We pick up cloth blanks by pricking them at a shallow angle, and need the pricking element itself. It slides in a 2.2 mm bore of hard-anodised aluminium, and its back end sits in a 2.05 mm bore 19 mm deep, with a set screw pressing on its side.

From the closed end of that seat to the point at rest is 50 mm. It moves 8.5 mm per stroke, and its point then stands 10.5 mm beyond the fully enclosed part of the guide. The cylinder can push it with 34 N. At worst 6 N pulls sideways on one point. It should part the threads of the cloth, not cut them, and mustn't rust in a humid moulding shop. Quantity: 768 a year.

A plain round needle, 2 mm thick and 50 mm long, does this. It needs a hard point, a smooth shank and rust resistance, so it is 420 stainless: turned, hardened to 52 HRC, then ground on the shank to remove any distortion before it runs in the guide.

The point tapers over 6 mm to a 0.2 mm tip, about 17 degrees in all. A slim round cone pushes threads aside, and the small flat is less fragile than a perfect point.

With 6 N sideways at the tip, 10.5 mm from the guide, the bending moment is 63 N mm. The 2 mm section has a modulus of 0.785 mm³, so it sees 80 MPa. The stress peaks 0.33 mm from the tip, where the point is 0.3 mm thick: 2/0.00265 = 750 MPa, still below what 420 at 52 HRC carries.

The shank has no shoulder or flat: the seat's floor takes the push and the set screw grips anywhere on it. A worn needle is simply pulled out and replaced.

CAD program (CadQuery, mm):

```python
"""Needle."""

import cadquery as cq

NEEDLE_D = 2
NEEDLE_L = 50
NEEDLE_POINT = 6
NEEDLE_TIP_D = 0.2


def half_section(outline):
    """The section of a round piece, from (diameter, z) corners."""
    return cq.Workplane("XZ").polyline([(d / 2, z) for d, z in outline]).close()


result = half_section(
    [(0, 0), (NEEDLE_TIP_D, 0), (NEEDLE_D, NEEDLE_POINT), (NEEDLE_D, NEEDLE_L), (0, NEEDLE_L)]
).revolve(360, (0, 0), (0, 1))
```
